Cooked fruit is pressed through this sieve in a hand-cranked mill; round particles over 3.5 mm must stay behind. Heights are from the bowl's ledge on which it lies. The ledge is flat from 52 to 58.5 mm radius and has three equally spaced notches, 9 mm wide, that reach out to 56 mm. A blade wipes the top: its lower edge is 15.3 mm high at 11 mm radius and falls at 19 degrees to 52 mm radius. A thrust ring, 9 to 15 mm in diameter, turns on the middle at 14.4 mm. The 6 mm crank shaft also turns and slides through the centre, pushing sideways with up to 93 N. The sieve carries 60 N downward and 3 Nm of drag, lifts out by hand for the dishwasher, and is made 100,000 times a year.

The blade's edge fixes the top: a 19 degree cone with a flat peak for the thrust ring. The cone also stiffens thin sheet, so 0.6 mm stainless 304 is enough, perforated flat and then pressed.

Holes of 3 mm keep back the 3.5 mm particles. Seven rings at 5.2 mm pitch give 264 holes and about 1,870 mm² of opening, with webs of at least 2.2 mm. The rim is plain and 5 mm wide, to lie on the ledge.

Three lugs, 8 mm wide, are bent 3 mm down into the notches. At 3 Nm each takes about 18 N.

A bare hole in 0.6 mm sheet would be a poor bearing, so a neck is flanged down round a 6.3 mm bore. Below its rounded mouth it keeps a 0.8 mm land, and 93 N on 6 × 0.8 mm is 19 MPa. A bush would last longer, but it would add a piece to every sieve.

The model, in FreeCAD:

```python
"""Medium disc."""

import FreeCAD as App
import Part
from FreeCAD import Vector
from math import cos, pi, radians, sin, tan

DISC_T, DISC_R, CONE_R, PEAK_R, CONE_SLOPE = 0.6, 58, 53, 13, 19
DISC_NECK, DISC_NECK_T = 1.2, 0.4  # the lower bearing, flanged down from the peak
LUGS, LUG_W, LUG_ROOT, LUG_R, LUG_H, RELIEF = 3, 8, 53.8, 55.4, 3, 1
SECTORS, FIELD = 6, (17, 52)  # the perforated ring
PERFORATION = {"fine": (2, 4.2), "medium": (3, 5.2), "coarse": (8, 11.5)}  # hole, pitch
BEARING_HOLE = 6.3
CONE_H = (CONE_R - PEAK_R) * tan(radians(CONE_SLOPE))
ORIGIN, AXIS = Vector(0, 0, 0), Vector(0, 0, 1)


def rounded_section(outline):
    """A closed section from (corner, radius) pairs; radius 0 leaves the corner sharp."""
    corners = [Vector(x, 0, z) for (x, z), _ in outline]
    bends = []
    for i, (_, radius) in enumerate(outline):
        corner = corners[i]
        if not radius:
            bends.append([corner])
            continue
        back = (corners[i - 1] - corner).normalize()
        ahead = (corners[(i + 1) % len(corners)] - corner).normalize()
        inward = (back + ahead).normalize()
        half = back.getAngle(ahead) / 2
        bends.append([
            corner + back * (radius / tan(half)),
            corner + inward * (radius / sin(half) - radius),
            corner + ahead * (radius / tan(half)),
        ])
    edges = []
    for i, bend in enumerate(bends):
        edges.append(Part.LineSegment(bends[i - 1][-1], bend[0]).toShape())
        if len(bend) == 3:
            edges.append(Part.Arc(*bend).toShape())
    return Part.Face(Part.Wire(edges))


def disc_section():
    """The formed sheet, with the bearing's neck flanged from a pilot hole and ironed to its wall."""
    bore, wall, bend = BEARING_HOLE / 2, DISC_NECK_T, 3
    miter = DISC_T * tan(radians(CONE_SLOPE / 2))
    return rounded_section([
        ((bore, CONE_H - DISC_NECK), 0),
        ((bore + wall, CONE_H - DISC_NECK), 0),
        ((bore + wall, CONE_H), DISC_T),
        ((PEAK_R, CONE_H), bend),
        ((CONE_R, 0), bend),
        ((DISC_R, 0), 0),
        ((DISC_R, DISC_T), 0),
        ((CONE_R + miter, DISC_T), bend - DISC_T),
        ((PEAK_R + miter, CONE_H + DISC_T), bend + DISC_T),
        ((bore, CONE_H + DISC_T), DISC_T + wall),
    ])


def lug_section():
    bend = 0.8
    return rounded_section([
        ((LUG_ROOT, 0), 0),
        ((LUG_R - DISC_T, 0), bend),
        ((LUG_R - DISC_T, -LUG_H), 0),
        ((LUG_R, -LUG_H), 0),
        ((LUG_R, DISC_T), bend + DISC_T),
        ((LUG_ROOT, DISC_T), 0),
    ])


def disc_holes(grade):
    """The holes of the two sectors beside a lug, in rings that are centred in the perforated field."""
    hole, pitch = PERFORATION[grade]
    rings, places = int((FIELD[1] - FIELD[0] - hole) / pitch) + 1, []
    for k in range(rings):
        r = sum(FIELD) / 2 + (k - (rings - 1) / 2) * pitch
        count = int(2 * pi * r / pitch / SECTORS)
        angles = [(i + 0.5) * 2 * pi / SECTORS / count for i in range(-count, count)]
        places += [(r * cos(a), r * sin(a)) for a in angles]
    return places


grade = "medium"

holes = [
    Part.makeCylinder(PERFORATION[grade][0] / 2, 2 * CONE_H, Vector(x, y, -CONE_H))
    for x, y in disc_holes(grade)
]
relief = Part.makeBox(
    DISC_R, LUG_W + 2 * RELIEF, 4 * DISC_T, Vector(LUG_ROOT, -LUG_W / 2 - RELIEF, -2 * DISC_T)
)
lug = lug_section().extrude(Vector(0, LUG_W, 0)).translated(Vector(0, -LUG_W / 2, 0))

third = (
    disc_section()
    .revolve(ORIGIN, AXIS, 360 / LUGS)
    .rotated(ORIGIN, AXIS, -180 / LUGS)
    .cut(holes)
    .cut(relief)
    .fuse(lug)
    .removeSplitter()
)

disc = third.multiFuse([third.rotated(ORIGIN, AXIS, i * 360 / LUGS) for i in range(1, LUGS)])

result = disc
Part.show(result)
```
